This plate closes a motor body, holds the rear bearing and brake, and carries the encoder. Datum: its seam with the housing; rearward is positive.

- Housing: 57 bore, 60 across, watertight joint.
- Bearing 10 x 26 x 8, from -3 to 5, free to slide; a wave washer 1.4 high pushes it forward with 40 N. Radial load 68 N. A sleeve must reach its inner ring from behind.
- Brake: flat face at -3.5, four M3 threads at radius 24.4 on the axes, 3 N m.
- Four M3 body screws at (26.5, 16.5) and quarter turns, heads 5.5 x 3, up to 3.1 kN each.
- Cover rim at 6.5, with M3 screws at (15, 26) and quarter turns; a 1.5 gasket needs 20 % squeeze.
- Encoder hub, 18 diameter, turns from 9 rearward.
- Board underside at 17: three M3 screws at radius 18.3; 45°, 165°, 285°.
- 20,000 a year; 105 °C.

Posts, pockets and a bearing hub on one plate call for a casting. It is die cast in A380, with spigot and bearing seat turned in one chucking so that they share an axis.

The plate is 5.3 thick. Four stops, 1.2 high, carry the cover at 6.5 and limit the 1.5 gasket to 20 % squeeze. The body screws' heads sit in pockets with 2 of metal beneath, so they end 0.3 below the gasket face.

The 26 seat runs to 6.4, which leaves the wave washer its 1.4. The hub ends at 8.3, 0.7 short of the encoder hub. A 15 hole in its floor admits the sleeve.

Ribs at the four brake screws reach the spigot's end, so the brake bears on solid metal; between them the plate is cored out. The spigot is 56.98 across with an O-ring groove. Three posts taper from 6.8 to 6, are faced at 17 and tapped 6 deep.

The model, in CadQuery:

```python
"""Rear plate."""

import math
import cadquery as cq

SQUARE = 60
PLATE_AT = 109.5
GASKET_AT = 114.8
COVER_AT = 116
PLATE_T = GASKET_AT - PLATE_AT
GASKET_GAP = COVER_AT - GASKET_AT
FLAT_W, HOLLOW_R, EDGE_R = 39, 5.5, 1.5
TIE, TIE_SEAT, TIE_POCKET_R = (26.5, 16.5), 2, 3.1
COVER_SCREW = (15, 26)
DRAFT = 1
CORE_DRAFT = 2.5
STOCK = 0.5
CHAMFER = 0.3
SLIP = 0.02
BORE = 57
SPIGOT_L = 3.5
SEAL_Z = 1.2
SEAL_W = 1.3
SEAL_ROOT = BORE - 1.6
STOP_D = 5
PITCH = {2: 0.4, 3: 0.5}  # ISO metric coarse
CLEAR = {2: 2.4, 3: 3.4}
POST_THREAD = 6
REAR_BEARING = (10, 15.1, 15.7, 26, 8)
REAR_BEARING_AT = 106.5
WAVE_AT, WAVE_H, TAIL_HOLE = REAR_BEARING_AT + REAR_BEARING[4], 1.4, 15
BRAKE_CIRCLE_R = 24.4
BOARD_AT = 126.5
POST_R = 18.3
POST_D = 6
POST_ANGLE = 45


def polar(r, angle):
    return r * math.cos(math.radians(angle)), r * math.sin(math.radians(angle))


def circle_of(r, count, start=0):
    return [polar(r, start + 360 * k / count) for k in range(count)]


def four_of(x, y):
    return [(x, y), (-y, x), (-x, -y), (y, -x)]


def turned(profile):
    """A solid of revolution from corners (r, z)."""
    return cq.Workplane("XZ").polyline(profile).close().revolve(360, (0, 0), (0, 1))


def closed(profile, r=0):
    """The solid between an open profile and the radius r."""
    return turned([(r, profile[0][1]), *profile, (r, profile[-1][1])])


def body_outline():
    a, b = SQUARE / 2, FLAT_W / 2
    corners = [
        (a, -b), (a, b), (b, b),
        (b, a), (-b, a), (-b, b),
        (-a, b), (-a, -b), (-b, -b),
        (-b, -a), (b, -a), (b, -b),
    ]
    hollows = cq.selectors.BoxSelector((-b - 1, -b - 1, -1), (b + 1, b + 1, 1))
    return (
        cq.Sketch()
        .polygon([*corners, corners[0]])
        .vertices(">X or <X or >Y or <Y")
        .fillet(EDGE_R)
        .reset()
        .vertices(hollows)
        .fillet(HOLLOW_R)
        .reset()
    )


def head_pockets(screw, r, top, floor):
    """Four pockets round screw heads, open to the corners."""
    pockets = (
        cq.Sketch()
        .push(four_of(screw[0] + r, screw[1] + r))
        .rect(4 * r, 4 * r)
        .reset()
        .vertices()
        .fillet(r)
        .reset()
    )
    return (
        cq.Workplane("XY", origin=(0, 0, floor))
        .placeSketch(pockets)
        .extrude(top - floor, taper=-2 * DRAFT)
    )


REAR_FLOOR = WAVE_AT + WAVE_H - PLATE_AT
POST_TOP = BOARD_AT - PLATE_AT
POSTS = circle_of(POST_R, 3, POST_ANGLE)


def plate_casting():
    front = -SPIGOT_L - STOCK
    casting = (
        cq.Workplane("XY", origin=(0, 0, -STOCK))
        .placeSketch(body_outline())
        .extrude(PLATE_T + STOCK, taper=DRAFT)
        .cut(head_pockets(TIE, TIE_POCKET_R, PLATE_T, TIE_SEAT))
        .union(closed([(BORE / 2 + STOCK, 0), (BORE / 2 + STOCK - 0.2, front)]))
    )

    # back of the bearing hub
    hub = closed([(15.5, PLATE_T), (14.5, REAR_FLOOR + 1.9)]).faces(">Z").edges().fillet(1)
    casting = casting.union(hub)

    pocket = (
        cq.Sketch()
        .circle(26)
        .circle(16, mode="s")
        .parray(BRAKE_CIRCLE_R, 0, 360, 4)
        .rect(20, 7, mode="s")  # ribs that carry the brake
        .reset()
        .vertices()
        .fillet(2)
        .reset()
    )
    casting = casting.cut(
        cq.Workplane("XY", origin=(0, 0, front))
        .placeSketch(pocket)
        .extrude(PLATE_T - 3 - front, taper=CORE_DRAFT)
    )
    casting = casting.cut(
        closed([(12.7, front), (12.3, REAR_FLOOR - STOCK), (10.2, REAR_FLOOR - STOCK), (9.5, REAR_FLOOR + 0.3)])
    )

    post = closed([(POST_D / 2 + 0.4, PLATE_T), (POST_D / 2, POST_TOP + STOCK)])
    for x, y in POSTS:
        casting = casting.union(post.translate((x, y, 0)))
    stop = closed([(STOP_D / 2, PLATE_T), (STOP_D / 2 - 0.1, PLATE_T + GASKET_GAP)])
    for x, y in four_of(*COVER_SCREW):
        casting = casting.union(stop.translate((x, y, 0)))
    return casting


# What the lathe takes off round the cast spigot
spigot_r = (BORE - SLIP) / 2
spigot_cut = closed(
    [
        (0, -SPIGOT_L - 1),
        (0, -SPIGOT_L),
        (spigot_r - CHAMFER, -SPIGOT_L),
        (spigot_r, -SPIGOT_L + CHAMFER),
        (spigot_r, 0),
    ],
    SQUARE,
)
seal_groove = (
    cq.Workplane("XY", origin=(0, 0, -SEAL_Z - SEAL_W))
    .circle(SQUARE / 2)
    .circle(SEAL_ROOT / 2)
    .extrude(SEAL_W)
)

# The bearing's bore with a chamfered mouth
seat_r = REAR_BEARING[3] / 2
rear_seat = closed([(seat_r + CHAMFER, -SPIGOT_L), (seat_r, -SPIGOT_L + CHAMFER), (seat_r, REAR_FLOOR)])

post_stock = cq.Workplane("XY", origin=(0, 0, POST_TOP)).box(SQUARE, SQUARE, 2 * STOCK, centered=(True, True, False))

plate = plate_casting().cut(spigot_cut).cut(seal_groove).cut(rear_seat).cut(post_stock)

plate = (
    plate.copyWorkplane(cq.Workplane("XY", origin=(0, 0, POST_TOP)))
    .pushPoints([(0, 0)])
    .hole(TAIL_HOLE)
    .pushPoints(four_of(*TIE) + circle_of(BRAKE_CIRCLE_R, 4))
    .hole(CLEAR[3])
    .pushPoints(four_of(*COVER_SCREW))
    .hole(3)  # M3
    # blind threads, with the tap drill two pitches deeper
    .pushPoints(POSTS)
    .circle(3 / 2)
    .cutBlind(-POST_THREAD)
    .pushPoints(POSTS)
    .circle((3 - PITCH[3]) / 2)
    .cutBlind(-POST_THREAD - 2 * PITCH[3])
)

result = plate
```
